The sheet-aluminium cover of a camera head is lowered over the head's back plate from above, and this part gives it its hold inside both side walls, at the top and at the bottom. The walls' inner faces are 108 mm from the middle. At the top, the 20 mm thick plate has an upright 6 mm pin at mid-thickness, 98 mm from the middle and 10 mm tall; an M4 earth screw must also find a thread 20 mm behind the pin. At the bottom, an M4 × 10 screw comes up through a 3 mm floor, also 98 mm from the middle. The cover weighs about 4.5 kg and is shaken sideways at 13 m/s². One version should fit all four places, 240 a year.

Top and bottom need different things, a pin hole and a thread, so every lug gets both, 20 mm apart.

It is a 40 × 20 mm rectangle cut by laser from 6 mm 5052, the same family of sheet as a welded cover, so it joins to the wall without trouble. With 20 mm of width the holes lie 10 mm from the wall, exactly over the pins. The long edge gives 40 mm of weld.

The 6 mm thickness gives M4 a thread one and a half diameters long in soft aluminium. The bottom screw has 7 mm left after the floor, so it uses all of it.

The pin hole is 8 mm for a 6 mm pin, and a rubber sleeve on the pin, 6 mm inside, 8 mm outside and 10 mm long, fills the rest: the cover still goes on if the weld has pulled a little. Sideways shaking makes 4.5 × 13 = 59 N, a small load for the pins and screws. But nothing clamps the top: the cover's weight of 44 N grips with only about 9 N at a friction of 0.2, so in a plain 6.6 mm hole, with 0.3 mm on each side of the pin, the cover would knock against its pins at each reversal. Even if the two sleeves took all 59 N, each would carry 30 N on 6 × 6 = 36 mm², or 0.8 MPa. Rubber of 60 Shore A, with a modulus of about 4 MPa, gives way by 0.2 mm under that; with another 0.3 mm from a pulled weld, half of the 1 mm wall is left between pin and lug. The back plate's designer is asked to put a sleeve on each pin. The model shows the hole's edges sharp; they must be broken after the laser cut, so that they don't cut the rubber.

The part in CadQuery (millimetres):

```python
"""Cover lug. The origin is the middle of its underside; X runs across the head, Y toward its back."""

import cadquery as cq

DOWEL = 6
PIN_SLEEVE = 1  # wall of the rubber sleeve on the pin
LUG_WIDTH = 20
LUG_LENGTH = 40
LUG = 6
LUG_HOLES = 10

lug = (
    cq.Workplane("XY")
    .box(LUG_WIDTH, LUG_LENGTH, LUG, centered=(True, True, False))
    .faces(">Z")
    .workplane(origin=(0, 0, LUG))
    .pushPoints([(0, -LUG_HOLES)])
    .hole(DOWEL + 2 * PIN_SLEEVE)
    .faces(">Z")
    .workplane(origin=(0, 0, LUG))
    .pushPoints([(0, LUG_HOLES)])
    .hole(4)
)

result = lug
```
